In the cheek of a robot's wrist, a belt drives a small reducer through this part, at up to 2250 rpm and 2.6 N m at peak. From the shoulder on the reducer's shaft, the shaft is 8 mm across and 8.5 mm long, with a 3 mm wide key whose top is 5.1 mm from the axis and an M3 thread in its end; the belt (3 mm pitch, 435 mm long, 6 mm wide) runs between 1.5 and 9 mm, from a 36-tooth pulley 154.4 mm away. A loose disc of 50 mm under the end screw guards the belt's outer edge, the cover leaves about 20 mm beyond the shoulder, and 300 a year are wanted.

The belt leaves 435 - 2 × 154.4 = 126 mm for half of each pulley, or 84 teeth together, so this one has 48 and is 45.1 mm across.

There's no length for a hub, and none is needed: the end screw and disc clamp the pulley against the shoulder. It's 9 mm long in all, 0.5 mm more than the shaft, so the disc presses on the pulley and not on the shaft's end. A flange 1.5 mm thick and 50.1 mm across guards the inner edge. The outer side stays open, so the belt can be slipped on before the disc.

The key carries the torque: 2.6 / 0.004 = 650 N on about 1.1 × 7.5 mm, or 79 MPa, well under the yield of 6061-T6. The blank is turned with an 8.02 mm bore; tooth grooves and keyway are cut afterwards.

CAD program (CadQuery, mm):

```python
"""J5 pulley."""

import math
import cadquery as cq

LEAD_IN = 0.5
SLIP = 0.02

teeth = 48
shaft = 8
key_width, key_floor = 3, 5.4  # DIN 6885: width, keyway floor from the axis

# Belt
pitch = 3
cord = 0.38
groove = 2
depth = 1.25
face = 7.5
flange = 1.5
rim = 2.5

outside = teeth * pitch / math.pi - 2 * cord
height = flange + face
bore = shaft + SLIP

# Flange and toothed rim
wheel = (
    cq.Workplane("XY")
    .circle(outside / 2 + rim)
    .extrude(flange)
    .faces(">Z")
    .workplane()
    .circle(outside / 2)
    .extrude(face)
)
wheel = (
    wheel.faces(">Z")
    .workplane()
    .polarArray(outside / 2 - depth + 2, 0, 360, teeth)
    .slot2D(4, groove)
    .cutBlind(-face)
)

# Bore, with its lead-in
wheel = (
    wheel.faces(">Z")
    .workplane(origin=(0, 0, height))
    .cskHole(bore, bore + 2 * LEAD_IN, 90)
)

# Keyway
keyway = cq.Workplane("XY").box(key_floor, key_width, height, centered=(False, True, False))

result = wheel.cut(keyway)
```
